- Lower leg of a 19 kg walking robot, right side; 4 a year.
- Datum: the knee axis in the leg's plane; x outward, y backward, z up, in mm.
- Knee: 12 mm shaft through a head from x -9.5 to 18, with a 4 mm cross pin at x 8. On the inner face a 72 mm rope pulley, 9 thick, on a 16 mm spigot and four M4 screws on a 25 mm circle. Against the outer face, a 16 mm sleeve on the shaft.
- Ankle axis at z -260: two flanged bearings, 22 mm outside, either side of a 21 mm gap that stays open 28 mm upward. Outside them, a 21.9 x 4.5 mm encoder and a cap, both flush at x ±20.
- Rope stops: a 9.5 mm thick bar on the inner side at z -149, pushed down with 1,200 N at x 0, on two M4 screws at y ±5.5; a 10 mm peg across at y 6, z -218.
- Knee torque: 21 Nm, or 68 at the end stop.

A leg that is swung should be light, yet this one must hold two joints parallel over 260 mm. One piece milled from 7075 does that without joints between knee and ankle.

The beam is 40 mm wide and hollowed from behind. It keeps two 4 mm side walls and a front web, which slanted windows turn into a lattice.

At the top it steps in to the 27.5 mm head, which makes room for the pulley. Just below, a window leaves two legs of 5 x 19 mm. Knee bending is greatest at this neck: 68 Nm / (10 x 19² / 6 mm³) = 113 MPa, a quarter of what 7075 bears. The step under it is loaded harder: there the inner leg's half of the torque twists a shelf 6 mm thick and 19.7 mm deep on its way out to the side wall. 34 Nm / (0.27 x 19.7 x 6² mm³) = 178 MPa of shear, some 60% of the 290 MPa that 7075 bears, so it holds, but this shelf must not get thinner.

At the foot it forks into two ears, 9.5 mm thick, bored right through at 22 mm for bearing, encoder and cap.

The stop bar is let in by 2 mm. The groove's lower wall takes the ropes' 1,200 N, and the two screws keep the bar from tilting.

The model, in CadQuery:

```python
"""Right shank. It is drawn as the left one, with x outward, and then mirrored: in the result x points inward, and the head runs from x -18 to 9.5."""

import cadquery as cq

T10 = 9.53
LEAD = 0.5  # lead-in chamfer of bores and shaft ends
PRESS = 0.02  # seats of bearings and dowels are so much under size
SHANK = 260
TRAVEL = {"hip yaw": (-45, 45), "hip roll": (-45, 45), "hip pitch": (-85, 96), "knee": (0, 120), "ankle pitch": (-20, 45), "ankle roll": (-20, 20),
          "shoulder": (-60, 120), "neck pan": (-90, 90), "neck tilt": (-45, 55)}
PULLEY_W = 9
PULLEY_PCD = 25
PULLEY_PILOT = 16
AXLE = 12
PIN = 4
THIGH_IN = -19
KNEE_PIN_X = 8
SHANK_HALF, KNEE_R, EAR_R, FORK_HALF, FORK_DEPTH = 20, 17.5, 14, 10.5, 28
HEAD_X, HEAD_OUT, SHANK_HEAD_Z, SHANK_NECK, SHANK_WEB_Y = THIGH_IN + LEAD + PULLEY_W, 18, -54, (-50, -21), -3
SHANK_WALL, SHANK_HOLLOWS, LATTICE_R = 4, [(-144.5, -60), (-226, -153.5)], 2.5
SHANK_WINDOWS = [[(-15, -62), (-15, -110), (15, -62)], [(15, -72), (1, -96), (1, -130), (15, -143)], [(-15, -116), (-15, -143), (-2, -131)],
                 [(-15, -156), (-15, -184), (-2, -156)], [(1.5, -156), (15, -156), (15, -208), (1.5, -180)], [(-15, -182), (-15, -221), (16, -221)]]
PITCH_STOP_Z = -149
PEG_AT = (6, -218)
PEG_D = 10
STOP_SCREW_Y = 5.5
STOP_LET_IN = 2
STOP_PLAY = 0.3
ANKLE_SEAT = 22 - PRESS
KIT_GROOVE = 3.4


def corners(x0, x1, y0, y1):
    return [(x0, y0), (x1, y0), (x1, y1), (x0, y1)]


def pad(points, depth, r, edges="|Y"):
    """Extrudes an outline in x and z forward from y 20, with corners of radius r."""
    return cq.Workplane("XZ", origin=(0, 20, 0)).polyline(points).close().extrude(depth).edges(edges).fillet(r)


def block(x0, x1, y0, y1, z0, z1):
    return cq.Workplane("XY").box(x1 - x0, y1 - y0, z1 - z0, centered=False).translate((x0, y0, z0))


def side(x, y=0, z=0):
    """A workplane that looks outward, with y and z as its axes."""
    return cq.Workplane("YZ", origin=(x, y, z))


KNEE_MID = sum(TRAVEL["knee"]) / 2

# A lattice beam, hollowed from behind, with the knee's head above and the ankle's fork below.
shank = (
    cq.Workplane("YZ")
    .moveTo(14, -10.5)
    .lineTo(9.5, -16.5)
    .lineTo(9.5, -45)
    .lineTo(EAR_R, -200)
    .lineTo(EAR_R, -SHANK)
    .threePointArc((0, -SHANK - EAR_R), (-EAR_R, -SHANK))
    .lineTo(-EAR_R, -200)
    .lineTo(-9.5, -45)
    .lineTo(-9.5, -16.5)
    .lineTo(-14, -10.5)
    .threePointArc((0, KNEE_R), (14, -10.5))
    .close()
    .extrude(SHANK_HALF, both=True)
    .edges(cq.selectors.BoxSelector((-1, -10, -17), (1, 10, -16)))
    .fillet(10)
)

for x0, x1 in ((-SHANK_HALF, HEAD_X), (HEAD_OUT, SHANK_HALF)):  # room for the pulley and its ropes, and for the sleeve
    shank = shank.cut(block(x0, x1, -20, 20, SHANK_HEAD_Z, 20))
shank = shank.cut(pad(corners(-FORK_HALF, FORK_HALF, -SHANK - 20, FORK_DEPTH - SHANK), 40, 5, "|Y and >Z"))
shank = shank.cut(pad(corners(HEAD_X + 5, HEAD_OUT - 5, *SHANK_NECK), 40, 5))
for hollow in SHANK_HOLLOWS:
    shank = shank.cut(pad(corners(SHANK_WALL - SHANK_HALF, SHANK_HALF - SHANK_WALL, *hollow), 20 - SHANK_WEB_Y, 3.2))
for window in SHANK_WINDOWS:
    shank = shank.cut(pad(window, 40, LATTICE_R))
# the pitch stop bears on this groove's lower wall
shank = shank.cut(block(-SHANK_HALF, STOP_LET_IN - SHANK_HALF, -20, 20, PITCH_STOP_Z - T10 / 2, PITCH_STOP_Z + T10 / 2 + STOP_PLAY))

# The knee's axle, pulley and pin
shank = shank.copyWorkplane(side(HEAD_OUT)).cskHole(AXLE, AXLE + 2 * LEAD, 90)
shank = shank.copyWorkplane(side(HEAD_X)).circle(PULLEY_PILOT / 2).cutBlind(2.5)
clear = 1  # the countersink starts so far above the round head
shank = (
    shank.copyWorkplane(cq.Workplane(cq.Plane((KNEE_PIN_X, KNEE_R + clear, 0), (1, 0, 0), (0, 1, 0))))
    .cskHole(PIN, PIN + 2 * (LEAD + clear), 90)
)
shank = (
    shank.copyWorkplane(side(HEAD_X))
    .polarArray(PULLEY_PCD / 2, 45 - KNEE_MID, 360, 4)  # the pulley faces the thigh at mid-travel
    .circle(4 / 2)
    .cutBlind(10.5)
)

shank = shank.copyWorkplane(side(SHANK_HALF, 0, -SHANK)).hole(ANKLE_SEAT)  # seats of two F6900, the encoder and the cap
shank = shank.cut(block(SHANK_HALF - KIT_GROOVE, SHANK_HALF, 0, 20, -SHANK - KIT_GROOVE / 2, KIT_GROOVE / 2 - SHANK))  # for the encoder's lead
shank = (
    shank.copyWorkplane(side(STOP_LET_IN - SHANK_HALF))
    .pushPoints([(STOP_SCREW_Y, PITCH_STOP_Z), (-STOP_SCREW_Y, PITCH_STOP_Z)])
    .circle(4 / 2)
    .cutBlind(9)
)
shank = shank.copyWorkplane(side(SHANK_HALF, *PEG_AT)).hole(PEG_D - PRESS)

result = shank.mirror("YZ")
```
